- Stops mineral oil at up to 1 bar from climbing along a copper stem, and acts as the main spring in the clamped column of a bushing.
- Datum: the lower face of the metal cap above it.
- Stem: smooth, 55 mm. The seal is pushed on by hand over an M55 x 3 thread.
- Cap: a hollow 94 mm wide, straight for 5 mm, then a cone at 30 degrees from flat up to a 55.2 mm bore.
- Disc below: upper face at -7 mm when tight, with a cone at 20 degrees from flat, from 94 mm at the mouth down to a 55.2 mm bore.
- Clamping force when tight: 18 to 23 kN, to be kept up while copper and porcelain expand differently.
- Outdoors, with hot oil on one side.
- Yearly: 2,000.

An O-ring would seal but store little travel. This ring fills the whole space between cap and disc, so the nut's force squeezes it and the two cones wedge it against the stem.

Its flanks lie at 30 and 20 degrees to match the seats, joined by a crown of 12.5 mm radius. As moulded it is 94 mm outside, 55 mm in the bore and 29 mm high. The seats touch it when they are 11 mm apart, so closing to 7 mm squeezes it by 4 mm.

It holds 102 cm³ for a room of 93 cm³, so it fills both seats and bulges into the gap. The force it returns, estimated at 22 to 25 kN, is to be tested.

NBR resists mineral oil; an ozone-protected grade of 70 Shore A is chosen. Plain NBR cracks in outdoor ozone where it is stretched, as the crown is when it bulges into the open gap, so the order names the protection as well as the hardness. Compression moulding suits so thick a section. The flash is placed on the crown and round the middle of the bore, away from the flanks.

The model, in build123d:

```python
"""Ring seal. As moulded it slides on the stem; the seats of disc and cap squeeze its flanks and wedge it tight."""

from math import radians, tan
from build123d import *

STEM_D = 55
SEAL_D, SEAL_R = 94, 12.5  # ozone-protected NBR of 70 Shore A; squeezed by 4 it fills both seats and bears the nut's 23 kN
SEAL_UP, SEAL_DOWN, SEAL_EDGE = 15, 14, 1  # as moulded
DISC_SEAT = (20, 0, 10)  # cone in degrees from the face, depth of the skirt before it, radius of the lip
CAP_SEAT = (30, 5, 2)  # its skirt shuts in the seal's crown


def rise(run, angle):
    return run * tan(radians(angle))


def corners(sketch, *points):
    return [sketch.vertices().sort_by_distance(point)[0] for point in points]


under, over = DISC_SEAT[0], CAP_SEAT[0]
with BuildPart() as seal:
    with BuildSketch(Plane.XZ) as section:
        with BuildLine():
            crown = CenterArc((SEAL_D / 2 - SEAL_R, 0), SEAL_R, under - 90, 180 - under - over)
            low, high = crown @ 0, crown @ 1
            ends = [(high.X - rise(SEAL_UP - high.Y, 90 - over), SEAL_UP), (STEM_D / 2, SEAL_UP),
                    (STEM_D / 2, -SEAL_DOWN), (low.X - rise(SEAL_DOWN + low.Y, 90 - under), -SEAL_DOWN)]
            Polyline(high, *ends, low)
        make_face()
        fillet(corners(section, *ends), SEAL_EDGE)
    revolve(axis=Axis.Z)

result = seal.part
```
